- Passes the push of a threaded retaining ring on to a lens deep inside an optical tube.
- Zero is the lens's near face. The ring's nose ends at 17.4 mm.
- Lens: fused silica, 21.9 mm across and 4 mm thick. Its far face lies on a shoulder of the tube.
- Tube: aluminium, bore 22 mm from the lens to 15.4 mm, then a wider thread.
- A laser beam up to 18 mm wide passes through the middle and must touch nothing.
- The push must be even round the lens's edge, and must not change as the tube warms.
- Clean, sealed space.
- 300 per year.

The job is a plain ring with two true faces. Its outside is 21.9 mm, like the lens, so it slides in the 22 mm bore, which guides 14.2 mm of its 16.2 mm length and keeps it square. The bore is 19 mm, half a millimetre clear of the beam all round, and the 1.45 mm wall presses on an O-ring that bears only on the lens's rim.

It is aluminium because the tube is. Over 40 K, a length of 16.2 mm grows by 16.2 × 23 × 10⁻⁶ × 40 = 0.015 mm, and the tube beside it grows by the same amount, so the spacer doesn't tighten on the glass.

Aluminium alone wouldn't keep its push, though. Beside the 4 mm lens the tube grows by 4 × 23 × 10⁻⁶ × 40 = 0.0037 mm and the silica by only 0.0001 mm, which opens 0.0036 mm; a push of 100 N shortens a solid spacer of 17.4 mm by just 0.0003 mm, so the lens would come loose. The spacer therefore stops 1.2 mm short of the lens, and an FKM O-ring of 19 × 1.5 mm, fitted clean and dry, fills the gap. With the ring's nose at 17.4 mm it is squeezed by 1.5 − 1.2 = 0.3 mm. The tube beside the O-ring grows by 0.0011 mm more, so 0.0047 mm opens in all, while the rubber itself grows by about 0.01 mm. The difference is about 2% of the squeeze, so the push holds.

Squeezed, the O-ring is about 1.73 mm wide. The tube's bore holds it from outside, which leaves 22 − 2 × 1.73 = 18.5 mm for the 18 mm beam.

Turning gives both faces parallel. The edges have 0.2 mm chamfers, enough to keep a burr off the O-ring without using up the narrow contact.

CAD program (OpenSCAD, mm):

```openscad
// Lens spacer. The lens's near face, the brief's zero, is at z = -42.6 here, and the ring's nose at z = -60.

$fn = 96;

lens = [21.9, 4];  // diameter, thickness
collimating_seat = -38.6;
o_ring_gap = 1.2;  // between lens and spacer, for an FKM O-ring of 19 x 1.5, squeezed by 0.3
spacer_end = collimating_seat - lens[1] - o_ring_gap;
nose = -60;
bore = 19;
lead = 0.2;

// A ring from z0 to z1, with a chamfer on each edge.
module ring(outside, inside, z0, z1, lead) {
    ro = outside / 2;
    ri = inside / 2;
    rotate_extrude()
        polygon([
            [ri + lead, z0], [ro - lead, z0],
            [ro, z0 + lead], [ro, z1 - lead],
            [ro - lead, z1], [ri + lead, z1],
            [ri, z1 - lead], [ri, z0 + lead]
        ]);
}

ring(lens[0], bore, nose, spacer_end, lead);
```
